Warm exhaust air from a fuel cell, 30 m³/h, has to rise from a level duct through a buoy's foam-filled deck. The duct is a 90 x 5 mm polyethylene pipe with a 75 mm port in its crown; take its axis as height 0. Straight above the port, the polyethylene deck skin lies at 174 mm, slopes by 17° and has a 75 mm hole. Above the deck a rubber coupling, 85 mm across, grips the top 35 mm of this part and joins it to a 75 mm pipe. The joints to duct and skin must keep water out of the foam for the buoy's whole life. Both are made while the deck is still hollow; the one at the port, where no hand welder reaches, is spin-welded from above. Forty are needed a year.

Duct and skin are both polyethylene, so a piece of HDPE pipe can be welded to each, with no seal to age. The coupling and both holes set the 75 mm diameter. A 4.5 mm wall leaves a 66 mm bore, where 30 m³/h flows at 2.4 m/s.

The length is the real choice: 223 mm. The foot stops 16 mm above the duct's axis. At the port's flanks the duct's wall lies between 14 and 25 mm above that axis, so the whole rim ends within the wall or the bore and can be welded all round. The top stands 65 mm above the deck. The coupling takes 35 mm of that, and the slope rises 13 mm towards its uphill side, which leaves about 17 mm for the weld. Both ends are sawn square.

CAD program (build123d, mm):

```python
"""Outer stub. It stands on z = 0, which is 16 mm above the duct's axis."""

import math
from build123d import *

def sin(degrees):
    return math.sin(math.radians(degrees))


def cos(degrees):
    return math.cos(math.radians(degrees))


def tan(degrees):
    return math.tan(math.radians(degrees))


NECK_R = 425
NECK_H = 460
DECK_EDGE = (1305, 185)
DECK_SLOPE = math.degrees(math.atan2(NECK_H - DECK_EDGE[1], DECK_EDGE[0] - NECK_R))
MAST_Y = 620


def deck_h(radius):
    return NECK_H - (radius - NECK_R) * tan(DECK_SLOPE)


STUB_FOOT = 16
STUB_HIGH, COUPLING, COUPLING_GRIP = 65, (85, 90), 35  # a rubber coupling with two clips joins each stub to its pipe, across a gap that lets the hull move
INTAKE_H, EXHAUST_H = 260, 140  # heights of the level ducts' axes; like NECK_H, from the middle of the buoy's fender
PIPE = (75, 4.5)
SNORKEL_X = 165
PIPE_LIFT = STUB_HIGH + COUPLING[1] - 2 * COUPLING_GRIP
OUTER_GOOSENECK, INNER_GOOSENECK = (300, -840, 1415, -305), (-160, -715, 1310, 195)  # riser x and y, height of the upper knee, x of the open end


def pipe_foot_h(x, y, lift=PIPE_LIFT):
    return round(deck_h(math.hypot(x, y)) + lift)


AIR_WAYS = {"Intake": ((SNORKEL_X, MAST_Y), INTAKE_H), "Outer": (OUTER_GOOSENECK[:2], EXHAUST_H), "Inner": (INNER_GOOSENECK[:2], EXHAUST_H)}
STUB_L = {kind: pipe_foot_h(*pipe, STUB_HIGH) - h - STUB_FOOT for kind, (pipe, h) in AIR_WAYS.items()}
size = PIPE
length = STUB_L["Outer"]
start = 0
end = 0

d, wall = size
with BuildPart() as part:
    with BuildSketch(Plane.XY.offset(-d)):
        Circle(d / 2)
        Circle(d / 2 - wall, mode=Mode.SUBTRACT)
    extrude(amount=length + 2 * d)
    split(bisect_by=Plane(origin=(0, 0, 0), z_dir=(-sin(start), 0, cos(start))))
    split(bisect_by=Plane(origin=(0, 0, length), z_dir=(-sin(end), 0, cos(end))), keep=Keep.BOTTOM)

result = part.part
```
